- Joins the control cable to the fixed base of a pan-tilt robot head, and stores the wire joints behind it.
- Datum: the base's flat back face (y = 0), the pan axis (x = 0) and the bench (z = 0).
- Wires come out of the base through a 10 mm hole at x −10.25, z 17.5. That face may be tapped 6 mm deep at x −10 to −4, below z 10 and above z 34; between those heights its wall is only 2 mm thick, with gears behind.
- A 15-pin D socket faces backward at x −10.25, z 23.5. Its flange is 12.5 × 30.8; its body, 10.6 × 19, reaches 8 mm behind the flange with its contacts. Two M3 posts, 25 mm apart in height, have 5.5 mm of thread.
- Inside lie four plug pairs, 11 long and 3.9 thick: two 6.75 wide, two 5.5 wide.
- Room: x −24 to 1.3, where a motor begins; above z 47.2 a turning housing sweeps past with a second motor.
- Load: plugging and cable tugs. Indoors, ten a year.

The plugs need a room and the socket needs thick metal, so I mill a block of 6061-T6, 21.5 × 25 × 43.5 mm, from both ends. From the base side comes a wire room of 15.5 × 27 mm, 16 mm deep. A wide and a narrow pair fit side by side (12.25 mm), in two rows (7.8 mm).

That leaves a 9 mm wall at the back. It holds the 4.5 mm of the posts' threads that reach past the socket's 1 mm flange, and the drill points still stop 1.7 mm short of the room. The socket's window, 11.4 × 19.6 mm, gives its body 0.3 mm or more all round. Room corners have a 3.2 mm radius for the cutter.

Two M2.5 screws run right through, above and below the room, into the base. Their heads sit 10 mm deep in 4.8 mm counterbores, which leaves 15 mm of grip. The block ends 0.8 mm short of the motor beside it and at z 45.5, 1.7 mm under the sweeping housing.

The part in OpenSCAD (millimetres):

```openscad
// Connector housing.

$fn = 96;

quarter_turn = [90, 0, 0];  // z to the fore, y up
tap_pitch = 0.5;            // M3
tap_drill = 2.5;
clear = 2.9;                // clearance drill, M2.5
edge = 0.4;                 // broken edges of milled pieces
drill_point = 118;
conn_x0 = -21;
conn_x1 = 0.5;
conn_deep = 25;
conn_z0 = 2;
conn_z1 = 45.5;
conn_x = (conn_x0 + conn_x1) / 2;
conn_room = [15.5, 27, 16];  // holds four plugs
conn_room_z = 25;
conn_screws = [[-4.5, 5.8], [-4.5, 42]];
conn_screw_grip = 15;
socket_z = 23.5;
socket_posts = 25;
socket_window = [11.4, 19.6];
eps = 0.01;

// A box with the edges of its front and back broken.
module block() {
    width = conn_x1 - conn_x0;
    height = conn_z1 - conn_z0;
    hull() {
        translate([conn_x0, edge, conn_z0])
            cube([width, conn_deep - 2 * edge, height]);
        translate([conn_x0 + edge, 0, conn_z0 + edge])
            cube([width - 2 * edge, conn_deep, height - 2 * edge]);
    }
}

// A rounded opening from the front, going back to the given depth.
module opening(size, radius, z, depth) {
    translate([conn_x, depth, z])
        rotate(quarter_turn)
            linear_extrude(depth + eps)
                offset(r = radius)
                    square([size[0] - 2 * radius, size[1] - 2 * radius], center = true);
}

// Places a tool on the back, its z pointing to the fore.
module from_back(x, z) {
    translate([x, conn_deep, z])
        rotate(quarter_turn)
            children();
}

module screw_hole() {
    translate([0, 0, -eps])
        cylinder(d = clear, h = conn_deep + 2 * eps);
    translate([0, 0, -eps])
        cylinder(d = 4.8, h = conn_deep - conn_screw_grip + eps);
}

module tapped_hole(d, depth) {
    core = tap_drill / 2;
    deep = depth + 2 * tap_pitch;  // the drill goes ahead of the tap
    rotate_extrude()
        polygon([
            [0, -eps],
            [d / 2, -eps],
            [d / 2, depth],
            [core, depth],
            [core, deep],
            [0, deep + core / tan(drill_point / 2)]
        ]);
}

difference() {
    block();
    opening(conn_room, 3.2, conn_room_z, conn_room[2]);
    opening(socket_window, 2.7, socket_z, conn_deep + eps);
    for (p = conn_screws)
        from_back(p[0], p[1]) screw_hole();
    for (s = [-1, 1])
        from_back(conn_x, socket_z + s * socket_posts / 2) tapped_hole(3, 5.5);
}
```
